This arm carries one thruster pod and its duct on an underwater drone. Datum: hull axis x = 0, ring's rear shoulder z = 0, forward positive.

- Hull ring, 170 mm across: flat pad at x 82, z 2 to 45; two M4 threads at y ±15, z 27.
- Pod: 44 mm cylinder, axis x 141.4, z 4 to 46, slid in from outboard. Three M3 threads in its rear face on radius 18, the first outboard. A sealing screw, 8 mm head, on radius 16.3 at −60°, reached from behind.
- Tube, 9.85 mm, from ring to pod at z 10.
- Duct: seats at z 49; M4 screws at x 98, y ±23; key 10 × 20 × 3 at x 94.
- At z 0: M4 screws for the tail at x 92 and trim weights at x 108, all y ±14.

Pool water floods it. Knock: 100 N rearwards at x 179. Eight a year.

So many seats in different directions suit a print, and eight a year would not pay for a mould. I use sintered PA12, painted.

The arm is 65 mm wide at the hull and narrows to a 46 mm disc behind the pod. That disc is a 4 mm plate, countersunk for the three M3 screws and with a 9 mm hole for the sealing screw. The cradle is 0.1 mm larger all round than the pod and open outboard. Sintering can stray by about 0.3 mm and paint takes up more, so I have the cradle masked and scrape it until the pod's threads meet their holes.

A 44 mm wide key seats on the ring's pad. It has only 0.2 mm to spare at its front and rear ends, and the duct's key has as little all round in its pocket, so I have the arm's key and that pocket masked too and file them until the parts go together. The knock gives 100 × (179 − 82) = 9,700 N mm. The screws lie 24.8 mm from the key's rear edge, so each takes about 196 N, under a washer. Their bores open into the cradle, so a driver reaches them before the pod goes in.

The other M4 points are 5.6 mm holes for heat-set inserts. A well, open to the rear, lets water in and out round the tube.

The part in OpenSCAD (millimetres):

```openscad
// Arm. x and y are the brief's; z is the brief's less 95, so the ring's rear shoulder lies at z = -95.

$fn = 96;

THRUSTER_SQUARE = 200;
POD_X = THRUSTER_SQUARE / sqrt(2);
CLEAR_M3 = 3.4;  // clearance holes by thread
CLEAR_M4 = 4.5;
SUNK_HEAD = 6.72;  // ISO 10642 M3
INSERT_HOLE_M4 = 5.6;
INSERT_DEPTH_M4 = 9.5;
HULL_R = 85;
TAIL_SCREWS = [[92, -14], [92, 14]];
RING_FRONT = -46;
RING_REAR = -95;
PAD_X = 82;
PAD_FRONT = -50;
PAD_REAR = -93;
ARM_SCREW_Y = 15;
ARM_SCREW_Z = -68;
ARM_SCREW_SEAT = 94;
ARM_ROOT_X = 76;
ARM_ROOT_HALF = 33;
ARM_PLATE_D = 46;
ARM_PLATE_T = 4;
ARM_TOP_END = 113;
ARM_KNEE = [118, -58];
ARM_SLOPE_END = 135;
// free-flooding well, open to the rear
well_from = 88;
well_to = 114;
well_w = 16;
well_roof = -56;
well_r = 4;
// locates the duct
KEY_X = 94;
KEY_L = 10;
KEY_W = 20;
KEY_H = 3;
CAN_SEAT_PLAY = 0.1;
ARM_SEAM = 1.2;  // bevel along each flank, where the duct's foot meets it
ARM_FILLET = 1.5;
DUCT_SCREWS = [[98, -23], [98, 23]];
CAN_D = 44;
CAN_REAR = RING_REAR + ARM_PLATE_T;
CAN_SCREW_R = 18;
CAN_SCREW_COUNT = 3;
TEST_R = 16.3;
TEST_ANGLE = -60;
TEST_ACCESS_D = 9;
// the tube's seats in the can and in the ring
TUBE_Z = -85;
TUBE_HOLE = 9;
TUBE_PORT = 10;
TUBE_LEAD = 0.7;
WASHER_D = 9;
TRIM_X = 108;
TRIM_SCREW_Y = 14;
TRIM_SCREW_L = 16;
TRIM_SCREWS = [[TRIM_X, -TRIM_SCREW_Y], [TRIM_X, TRIM_SCREW_Y]];

eps = 0.01;
thin = 0.001;  // thickness of the layers that the blank is hulled from

module outline() {
    rim = [for (i = [0 : 96]) let (a = -81 + 162 * i / 96)
        [POD_X + ARM_PLATE_D / 2 * cos(a), ARM_PLATE_D / 2 * sin(a)]];
    polygon(concat(rim, [[ARM_ROOT_X, ARM_ROOT_HALF], [ARM_ROOT_X, -ARM_ROOT_HALF]]));
}

module layer(z, inset) {
    translate([0, 0, z])
        linear_extrude(thin)
            offset(delta = -inset) outline();
}

// rounded along the rear edge, bevelled along the front one
module blank() {
    hull() {
        for (i = [0 : 16]) {
            a = 90 * i / 16;
            layer(RING_REAR + ARM_FILLET * (1 - sin(a)), ARM_FILLET * (1 - cos(a)));
        }
        layer(RING_FRONT - ARM_SEAM - thin, 0);
        layer(RING_FRONT - thin, ARM_SEAM);
    }
}

module slanted_end() {
    rotate([90, 0, 0])
        linear_extrude(2 * ARM_ROOT_HALF + 2, center = true)
            polygon([
                [ARM_TOP_END, RING_FRONT + 1],
                [ARM_TOP_END, RING_FRONT],
                ARM_KNEE,
                [ARM_SLOPE_END, CAN_REAR],
                [POD_X + CAN_D, CAN_REAR],
                [POD_X + CAN_D, RING_FRONT + 1]
            ]);
}

module well() {
    translate([(well_from + well_to) / 2, 0, RING_REAR - eps])
        linear_extrude(well_roof - RING_REAR + eps)
            offset(r = well_r)
                square([well_to - well_from - 2 * well_r, well_w - 2 * well_r], center = true);
}

// cylinder along x, between two stations
module bore_x(from, to, y, z, r) {
    translate([from, y, z])
        rotate([0, 90, 0])
            cylinder(h = to - from, r = r);
}

// hole up from the rear face
module rear_hole(d, depth) {
    translate([0, 0, RING_REAR - eps])
        cylinder(h = depth + eps, d = d);
}

difference() {
    union() {
        difference() {
            blank();
            slanted_end();  // down to the plate under the can
            // cradle: the can is pushed home against it, and its lead tube clocks it
            translate([POD_X, 0, CAN_REAR])
                cylinder(h = RING_FRONT - CAN_REAR + eps, r = CAN_D / 2 + CAN_SEAT_PLAY, $fn = 192);
            translate([0, 0, RING_REAR - 1])
                cylinder(h = 1 - RING_REAR, r = HULL_R + 0.3, $fn = 360);
        }
        // key that seats on the ring's pad
        translate([PAD_X + 3, 0, (PAD_FRONT + PAD_REAR) / 2])
            cube([6, 44, PAD_FRONT - PAD_REAR - 0.4], center = true);
    }

    well();

    bore_x(PAD_X - eps, POD_X, 0, TUBE_Z, TUBE_PORT / 2 + TUBE_LEAD);
    // drains into the well
    translate([PAD_X - eps, -TUBE_HOLE / 2, RING_REAR - eps])
        cube([well_from + 4 - PAD_X + eps, TUBE_HOLE, TUBE_Z - RING_REAR + eps]);

    for (y = [-ARM_SCREW_Y, ARM_SCREW_Y]) {
        bore_x(PAD_X - eps, ARM_SCREW_SEAT + eps, y, ARM_SCREW_Z, CLEAR_M4 / 2);
        bore_x(ARM_SCREW_SEAT, POD_X, y, ARM_SCREW_Z, WASHER_D / 2 + 0.3);
    }

    translate([KEY_X - (KEY_L + 0.4) / 2, -(KEY_W + 0.4) / 2, RING_FRONT - KEY_H - 0.5])
        cube([KEY_L + 0.4, KEY_W + 0.4, KEY_H + 0.5 + eps]);
    for (p = DUCT_SCREWS)  // M4 inserts
        translate([p[0], p[1], RING_FRONT - INSERT_DEPTH_M4 - 1])
            cylinder(h = INSERT_DEPTH_M4 + 1 + eps, d = INSERT_HOLE_M4);

    for (p = concat(TAIL_SCREWS, TRIM_SCREWS))  // M4 inserts
        translate(p) rear_hole(INSERT_HOLE_M4, INSERT_DEPTH_M4);
    for (p = TRIM_SCREWS)  // one screw suits any stack
        translate(p) rear_hole(CLEAR_M4, TRIM_SCREW_L + 1);

    translate([POD_X, 0, 0]) {
        for (i = [0 : CAN_SCREW_COUNT - 1])
            rotate(i * 360 / CAN_SCREW_COUNT)
                translate([CAN_SCREW_R, 0, 0]) {
                    rear_hole(CLEAR_M3, ARM_PLATE_T + eps);
                    translate([0, 0, RING_REAR - eps])
                        cylinder(h = SUNK_HEAD / 2 + eps, r1 = SUNK_HEAD / 2 + eps, r2 = 0);
                }
        rotate(TEST_ANGLE)
            translate([TEST_R, 0, 0])
                rear_hole(TEST_ACCESS_D, ARM_PLATE_T + eps);
    }
}
```
